The forearm of a robot meets its elbow joint at a right angle, and this part connects the two. Distances count from the point where both axes cross.

On the forearm's axis, 89 mm out, a flange 172 mm across bolts on. It has a 138 mm spigot 4 mm long, 14 M4 screws on a 156 mm circle that reach 9.5 mm in, and a 5 mm dowel. On the joint's axis the mouth is 101 mm out. It takes the drive's output flange: a rim 126 mm across and 15 mm deep, 14 radial M5 threads 7.5 mm below the mouth, and a hole and a slot for two 8 mm dowels on a 55 mm radius. A 2 mm rubber band covers those screws.

Three thin wires pass from one opening to the other. The joint's brake holds at least 550 N m and at most 30 % more, so it can load the part with 715 N m about the joint's axis. Dust and splashes must stay out. Yearly number: 300.

Two short tubes that cross, closed at the far end, make one hollow casting. At 300 a year A356 is sand-cast round a single core, which also forms the wires' way.

The barrel is 168 mm across and the stub 148 mm, both with 5 mm walls. The brake's 715 N m bends the barrel with 715,000 / 101,000 = 7.1 MPa, so the casting process sets the wall, not the load.

Metal is added only where threads need it. A 16 mm thick ring behind the forearm's face holds the blind M4 holes, and a 10 mm floor in the stub holds the dowels. Round the socket a 9 mm skirt has countersunk holes, so that the rubber band lies over flush screws.

The closed end is slightly conical, with a 10 mm edge radius. A shallow groove runs 280° round the barrel near the forearm. It lies where the inside thickens, so 4.1 mm of wall is left there at the thinnest. Both mating faces are machined, and the outside is painted.

The model, in CadQuery:

```python
"""Elbow piece. z = 0 is the forearm's face, and z runs away from the forearm; the two axes cross at z = 89, and the stub points to +x."""

import cadquery as cq

PITCH = {2.5: 0.45, 3: 0.5, 4: 0.7, 5: 0.8, 6: 1, 8: 1.25, 10: 1.5, 12: 1.75}
CLEARANCE = {2.5: 2.9, 3: 3.4, 4: 4.5, 5: 5.5, 6: 6.6, 8: 9, 10: 11, 12: 13.5}
SUNK_HEAD = 2.24  # ISO 10642, times the thread
EDGE = 0.5  # lead-in on turned corners

# Size 32 output flange
spigot, socket = 126, 15
rim_thread, rim_screws = 5, 14
dowel, dowel_r = (8, 16), 55
ring_t, ring_w = 2, socket + 0.8

RIM_SCREW_SINK = 0.3  # below the face that covers a countersunk head
END_PILOT_LENGTH = 4

# Forearm flange
end_d, end_t = 172, 9
end_pilot, end_pcd = 138, 156
end_screw, end_screws = (4, 14), 14
end_dowel = (5, 12)

BLEND = 6  # between barrel and stub
SOCKET_FLOOR = 10
STOCK = 2  # on cast faces that are machined

# Elbow piece
d, wall, length = 168, 5, 217
edge, crown = 10, 3
seam = (16, 5, 1.5, 280)
front, reach = 89, 101
stub, stub_neck = 148, 94


def turned(corners):
    """A turned solid from its corners (diameter, z) or (diameter, z, radius)."""
    points = [(c[0] / 2, c[1]) for c in corners]
    profile = cq.Sketch().polygon([*points, points[0]])
    for (x, z), c in zip(points, corners):
        if len(c) > 2:
            profile = profile.vertices(cq.selectors.NearestToPointSelector((x, z, 0))).fillet(c[2]).reset()
    return cq.Workplane("XZ").placeSketch(profile).revolve()


# The stub's end face: z points out of it, x toward the housing's front.
mouth = cq.Plane((reach, 0, front), (0, 0, -1), (1, 0, 0))

# Threads in the forearm's face, and the depth of the thick ring that holds them
thread, pitch = end_screw[0], PITCH[end_screw[0]]
engaged = end_screw[1] - (end_t - thread - 0.5)
thread_d = round(thread - pitch + 0.001, 1)
thread_depth = round(engaged + 2 * pitch, 1)
drill_depth = round(thread_depth + 2 * pitch, 1)
ring = round(drill_depth + 4)

# A barrel and its stub, with a blend where they meet
part = turned([(0, 0), (end_d, 0), (end_d, 5), (d, 7), (d, length - crown, edge), (0, length)])
part = part.union(cq.Workplane(mouth).circle(stub / 2).extrude(-reach))
part = part.edges().filter(lambda e: e.geomType() not in ("LINE", "CIRCLE")).fillet(BLEND)

# Seam groove, open toward the stub
z, width, depth, sweep = seam
groove = (
    cq.Workplane("XZ")
    .polyline([
        (d / 2 + 1, z - width / 2 - 1),
        (d / 2 + 1, z + width / 2 + 1),
        (d / 2 - depth, z + width / 2 - depth),
        (d / 2 - depth, z - width / 2 + depth),
    ])
    .close()
    .revolve(sweep, (0, 0, 0), (0, 1, 0))
    .rotate((0, 0, 0), (0, 0, 1), 180 - sweep / 2)
)
part = part.cut(groove)

# Cored room of the barrel and the stub
neck, room = end_pilot - 2 * STOCK, d - 2 * wall
barrel_room = turned([
    (0, 0), (neck, 0), (neck, ring), (room, ring, 4),
    (room, length - crown - wall, edge - wall), (0, length - wall),
])
stub_room, stub_ring = stub - 2 * wall, socket + SOCKET_FLOOR
stub_inside = turned([
    (0, -reach), (stub_room, -reach), (stub_room, -stub_ring, 4),
    (stub_neck, -stub_ring), (stub_neck, 0), (0, 0),
])
part = part.cut(barrel_room.union(stub_inside.val().moved(mouth.location)))

# The socket and the seat of its cover ring
seat = stub - 2 * ring_t
socket_cut = turned([(0, -socket), (spigot, -socket), (spigot, -EDGE), (spigot + 2 * EDGE, 0), (0, 0)])
part = part.cut(socket_cut.val().moved(mouth.location))
part = part.cut(cq.Workplane(mouth).circle(stub / 2 + 7).circle(seat / 2).extrude(-ring_w))

# Pilot for the forearm's end
pilot_cut = turned([
    (0, 0), (end_pilot + 2 * EDGE, 0), (end_pilot, EDGE),
    (end_pilot, END_PILOT_LENGTH + 1), (0, END_PILOT_LENGTH + 1),
])
part = part.cut(pilot_cut)

# Countersunk screws through the socket's rim
clearance = CLEARANCE[rim_thread]
sink = SUNK_HEAD * rim_thread + 2 * RIM_SCREW_SINK
rim_depth = (seat - spigot) / 2 + 1
rim_hole = (
    turned([
        (0, 1), (sink + 2, 1), (clearance, -(sink - clearance) / 2),
        (clearance, -rim_depth), (0, -rim_depth),
    ])
    .rotate((0, 0, 0), (0, 1, 0), 90)
    .val()
)
part = part.cut(
    cq.Workplane(mouth)
    .workplane(offset=-socket / 2)
    .polarArray(seat / 2, 180 / rim_screws, 360, rim_screws)
    .eachpoint(lambda loc: rim_hole.moved(loc), True)
)

# Two dowels, opposite and between the rim's screws, carry the joint's torque.
part = part.cut(
    cq.Workplane(mouth)
    .workplane(offset=-socket)
    .polarArray(dowel_r, rim_screws // 4 * 360 / rim_screws, 360, 2)
    .circle((dowel[0] - 0.01) / 2)
    .extrude(-SOCKET_FLOOR)
)

# Tapped holes and a slip-fit dowel in the forearm's face
tapped = turned([
    (0, -0.2), (thread, -0.2), (thread, thread_depth), (thread_d, thread_depth),
    (thread_d, drill_depth), (0, drill_depth + 0.3 * thread_d),
]).val()
part = part.cut(
    cq.Workplane("XY")
    .polarArray(end_pcd / 2, 180 / end_screws, 360, end_screws)
    .eachpoint(lambda loc: tapped.moved(loc), True)
)
dowel_d, dowel_depth = end_dowel[0] + 0.02, end_dowel[1] / 2 + 0.5
dowelled = turned([(0, -0.2), (dowel_d, -0.2), (dowel_d, dowel_depth), (0, dowel_depth + 0.3 * dowel_d)])
part = part.cut(dowelled.translate((end_pcd / 2, 0, 0)))

result = part
```
